- Closes the back of a pump gearbox and holds the oil seal round the input shaft.
- Datum: centre of the gearbox's rear face; Z rearward, Y up.
- The rear face is 91 × 157 mm. Its opening is two 73 mm circles at Y ±32 with a 52 mm waist between. A gasket sets to 0.85 mm.
- M6 threads at (±27.5, ±68) and (±34, 0).
- Two 4 mm dowels at (−36, −11) and (36, 11) stand 7 mm out of the face.
- Shaft: 22 mm, at (0, −32), 1,000 rpm. The lip seal is 22 × 35 × 7 and must run true to it, below the oil level.
- The coupling may begin 15 mm behind the gearbox face.
- Daily hosing; low cost matters.
- Yearly need: 300.

A seal under standing oil leaks if it sits off centre, and bolts in clearance holes can't place it. So two reamed 4.03 mm holes fit the dowels, and they are cut in the same set-up as the 35 mm seal seat.

The flange is 7 mm thick, too thin for a seat 7.5 mm deep. A 48 mm boss, 11 mm high, gives that depth only where the seal needs it and leaves a 3.5 mm lip with a 27 mm hole for the shaft. With the gasket, the boss ends 11.9 mm behind the gearbox, clear of the coupling.

This shape suits a grey iron sand casting with 1.5° of draft and rounded edges, nickel plated against the hose. Plate would have to be 11 mm thick all over and milled down by 4 mm everywhere but at the boss. The flange is 84 × 156 mm, inside the gearbox's face. Each bolt gets a 14 mm spot face, which leaves 5.5 mm under it.

CAD program (CadQuery, mm):

```python
"""Rear cover. Z = 0 is its front face, which the gasket holds 0.85 mm behind the gearbox's rear face."""

import math
import cadquery as cq

CENTRES = 64
SHAFTS = [(0, -CENTRES / 2), (0, CENTRES / 2)]  # drive shaft below, lay shaft above
LEAD_IN = 0.5
CLEAR = {4: 4.5, 6: 6.6, 8: 9, 10: 11}  # ISO 273
BOX_KNEE = 36
BOX_LEAN = 10
BOX_CROWN = 130
KNEE_R = 50
DRAFT, BLEND = 1.5, 3
BACK_BOLTS = [(s * x, y) for s in (-1, 1) for x, y in ((27.5, -68), (34, 0), (27.5, 68))]
BACK_W, BACK_H, BACK_R, BACK_T, BACK_SEAT, SPOT_D, BACK_BOSS_D, BACK_BOSS_T = 84, 156, 7, 7, 5.5, 14, 48, 11  # rear cover
BACK_HOLE = 27
BACK_PINS = [(-36, -11), (36, 11)]
BACK_PIN_D = 4
REAR_LIP_OD = 35
LIP_SEAT = 7.5
LOCATE = 0.03


def box_outline(width, height, corner):
    """Upright sides that lean in beyond the shafts, under a shallow crown."""
    lean = height / 2 * math.tan(math.radians(BOX_LEAN))
    side = [(width / 2 - lean, -BOX_KNEE - height / 2), (width / 2, -BOX_KNEE), (width / 2, BOX_KNEE), (width / 2 - lean, BOX_KNEE + height / 2)]
    sketch = cq.Sketch().polygon([*side, *[(-x, -y) for x, y in side], side[0]])
    for s in (1, -1):
        sketch = sketch.push([(0, s * (BOX_CROWN - height / 2))]).circle(BOX_CROWN, mode="i").reset()
    return (
        sketch
        .vertices("not (>Y or <Y)").fillet(KNEE_R).reset()
        .vertices(">Y or <Y").fillet(corner).reset()
    )


def rear_cover_casting():
    x, y = SHAFTS[0]
    boss = cq.Solid.makeCone(BACK_BOSS_D / 2 + 1, BACK_BOSS_D / 2, BACK_BOSS_T, pnt=cq.Vector(x, y, 0))
    return (
        cq.Workplane("XY")
        .placeSketch(box_outline(BACK_W, BACK_H, BACK_R))
        .extrude(BACK_T, taper=DRAFT)
        .faces(">Z").edges().fillet(BLEND - 0.5)
        .union(cq.Workplane(obj=boss))
        # foot of the boss, then its rim
        .edges(cq.selectors.NearestToPointSelector((x, y, BACK_T))).fillet(BLEND)
        .edges(">Z").fillet(BLEND - 1)
    )


result = (
    rear_cover_casting()
    .faces("<Z").workplane(origin=(*SHAFTS[0], 0))
    .pushPoints([(0, 0)])
    .cskHole(REAR_LIP_OD, REAR_LIP_OD + 2 * LEAD_IN, 90, LIP_SEAT)
    .pushPoints([(0, 0)])
    .hole(BACK_HOLE)
    .copyWorkplane(cq.Workplane("XY", origin=(0, 0, BACK_T)))
    .pushPoints(BACK_BOLTS)
    .cboreHole(CLEAR[6], SPOT_D, BACK_T - BACK_SEAT)
    .pushPoints(BACK_PINS)
    .hole(BACK_PIN_D + LOCATE)
)
```
